A boom runs sideways in a frame on a truck's cab. Each end of the frame needs a closure that also carries the boom's end stops. The boom goes in through the end, so the closure must come off. We need 800 a year.

Depths are from the back plate's rear face, heights from the frame's lower edge. The frame is 620 mm high, and its beams reach 170 deep. Its end face offers M10 threads, 28 mm long, at:
- depth 15, heights 55, 310 and 565
- depth 95, heights 50 and 570

Two rubber buffers, each with an M10 x 15 stud, must sit at depth 105, heights 160 and 460. Between them they take 12 kN when the drive pushes the boom against the stop.

The truck runs between racks with little room: nothing may stand more than 22 mm outside the frame's end face.

The closure is one flat plate, 185 x 620 x 15 mm, cut from S355 and painted. It covers the ends of the back plate and of both beams.

The buffers push it outward with 6 kN each. Taken as a beam between the two deeper screws, 520 mm apart, the plate bends with 6 kN x 110 mm = 660 N m. Through a buffer's hole that is 101 MPa; the three screws in the back plate lower it further.

Those two screws lie only 10 mm from the buffers' line, so the plate hardly levers. It bears on the back plate's rear edge, so the two hold 12 kN x 105 / 95 = 13.3 kN, and each sees about 114 MPa.

All five holes are countersunk for M10 heads, so only the plate's 15 mm stand outside the frame. The buffers' studs screw into M10 threads in the plate, which is as thick as the studs are long.

CAD program (CadQuery, mm):

```python
"""Frame end.

x is the brief's depth + 2470, and y its height + 130; z = 0 lies on the frame's end face, and z points outward.
"""

import cadquery as cq

SIDES = (1, -1)
CLEAR = {3: 3.4, 4: 4.5, 6: 6.6, 8: 9, 10: 11, 12: 13.5, 16: 17.5, 20: 22}  # clearance holes by thread
CAB_FRONT = 2470
FRAME_LOW = 130
FRAME_TOP = 750
FRAME_T = 30
END_T = 15
BEAM = (140, 100, 15)
BEAM_LOW = 200
BEAM_TOP = 680
FRAME_FACE = CAB_FRONT + FRAME_T
BEAM_Y = FRAME_FACE + BEAM[0] / 2
FRAME_MID, SINKS = (FRAME_LOW + FRAME_TOP) / 2, {6: 13.4, 10: 22.4}  # the heads of ISO 10642
END_BLOCK, END_BLOCK_Y = (40, 40, 80), 2565
BACK_SCREWS = [(CAB_FRONT + FRAME_T / 2, FRAME_MID + k * 255) for k in (-1, 0, 1)]
BLOCK_SCREWS = [(END_BLOCK_Y, BEAM_LOW - END_BLOCK[1] / 2), (END_BLOCK_Y, BEAM_TOP + END_BLOCK[1] / 2)]
BUFFER_SPOTS = [(BEAM_Y + 5, FRAME_MID + s * 150) for s in SIDES]
RACK_LINE = 2656

plate = (
    cq.Workplane("XY", origin=(CAB_FRONT - 5, FRAME_LOW, 0))
    .box(RACK_LINE - 6 - (CAB_FRONT - 5), FRAME_TOP - FRAME_LOW, END_T, centered=False)
    .edges("|Z")
    .fillet(15)
    .copyWorkplane(cq.Workplane("XY", origin=(0, 0, END_T)))
    .pushPoints(BACK_SCREWS + BLOCK_SCREWS)
    .cskHole(CLEAR[10], SINKS[10], 90)
    .pushPoints(BUFFER_SPOTS)
    .hole(10)
)

result = plate
```
